Design the rounded roof edge for the rear part of a bus body, between the flat roof and the side.

- Four steel roof bows carry it, centred at 3,090, 4,035, 4,975 and 5,925 mm behind the front axle. Each is 40 mm wide. Their outer faces stand 1,036 mm from the middle and 2,811 mm above the road, joined by a quarter circle of 186 mm radius.
- The flat roof sheet ends 760 mm from the middle; a 50 mm strip will cover that joint.
- Below, a gutter 40 mm high covers the joint with the side panel, from 2,518 to 2,558 mm. It ends 5,900 mm behind the front axle.
- The next roof edge panel ends at 3,094 mm, on the first bow. The tail's panels start at 5,927 mm, on the last bow.
- Wind, rain and wash brushes; nobody steps on it.
- Keep it light, as it sits high.
- Left and right should be the same part; 100 a year.

The bows set the inside shape, so the sheet has an inside radius of 186 mm. I use 2 mm aluminium 5052-H32. At 93 times its thickness that radius is gentle, and the sheet can be rolled cold.

The blank is a plain rectangle, laser cut: 83 mm of upright, 294 of arc and 88 of flat, 465 mm in all. It is 2,827 mm long and weighs about 7 kg. It runs from 3,096 to 5,923 mm, so each end lies on a bow and is backed there.

Its upper edge stops 2 mm from the roof sheet, under the middle of the cover strip. Its lower edge is at 2,542 mm, 16 mm inside the gutter's cover. The gutter ends 23 mm short of the sheet's rear end; there the open joint must be filled with sealant. Flexible adhesive on the bows holds it, with no holes to leak.

Without holes or notches it has no hand: turned end for end, the same piece fits the other side. It is painted white after rolling.

The part in build123d (millimetres):

```python
"""Rear cove. x is outward from the middle of the bus, y upward from the road, z along the bus from one end of the sheet."""

import math
from build123d import *

CAGE_OUT = 1036
GUTTER_Z = 2540
ROOF_Z = 2815
COVE_R = 190
SKIN = 2
CAP = 4
ROOF_FRONT = -90
ROOF_REAR = 5925
ROOF_JOINT = 3095


def rounded_path(points, radii):
    """Edges through the points, with a radius at each inner corner."""
    points = [Vector(p) for p in points]
    radii = radii if isinstance(radii, list) else [radii] * (len(points) - 2)
    edges, last = [], points[0]
    for before, corner, after, r in zip(points, points[1:], points[2:], radii):
        u, v = (before - corner).normalized(), (after - corner).normalized()
        half = math.radians(u.get_angle(v)) / 2
        a, b = corner + u * (r / math.tan(half)), corner + v * (r / math.tan(half))
        edges.append(Edge.make_line(last, a))
        if r:
            edges.append(Edge.make_three_point_arc(a, corner + (u + v).normalized() * (r / math.sin(half) - r), b))
        last = b
    return edges + [Edge.make_line(last, points[-1])]


def oblong(x0, x1, y0, y1, r=0):
    with BuildSketch() as sketch:
        with Locations(((x0 + x1) / 2, (y0 + y1) / 2)):
            RectangleRounded(x1 - x0, y1 - y0, r) if r else Rectangle(x1 - x0, y1 - y0)
    return sketch.sketch.face()


def bent(section, edges, side=(0, 0, 1), cuts=()):
    """Stock swept along a path."""
    path = Wire(edges)
    with BuildPart() as part:
        sweep(Plane(edges[0] @ 0, side, edges[0] % 0) * section, path)
        for cut in cuts:
            add(cut, mode=Mode.SUBTRACT)
    return part.part


def folded(points, thickness, radius, width, cuts=()):
    """Sheet bent along a middle line in the xy plane, from z = 0 to width; radius is inside."""
    edges = rounded_path(points, radius + thickness / 2)
    return bent(oblong(0, width, -thickness / 2, thickness / 2), edges, cuts=cuts)


ROOF_FLAT = 760
COVE_LINE = [(CAGE_OUT + 1, GUTTER_Z + 2), (CAGE_OUT + 1, ROOF_Z - CAP + 1), (ROOF_FLAT + 2, ROOF_Z - CAP + 1)]
ROOF_PANEL_Y = (ROOF_FRONT + 2, ROOF_JOINT, ROOF_REAR - 2)
FRONT_COVE, COVE = ((COVE_LINE, SKIN, COVE_R - CAP, y1 - y0 - 1) for y0, y1 in zip(ROOF_PANEL_Y, ROOF_PANEL_Y[1:]))  # they meet on a bow

result = folded(*COVE)
```
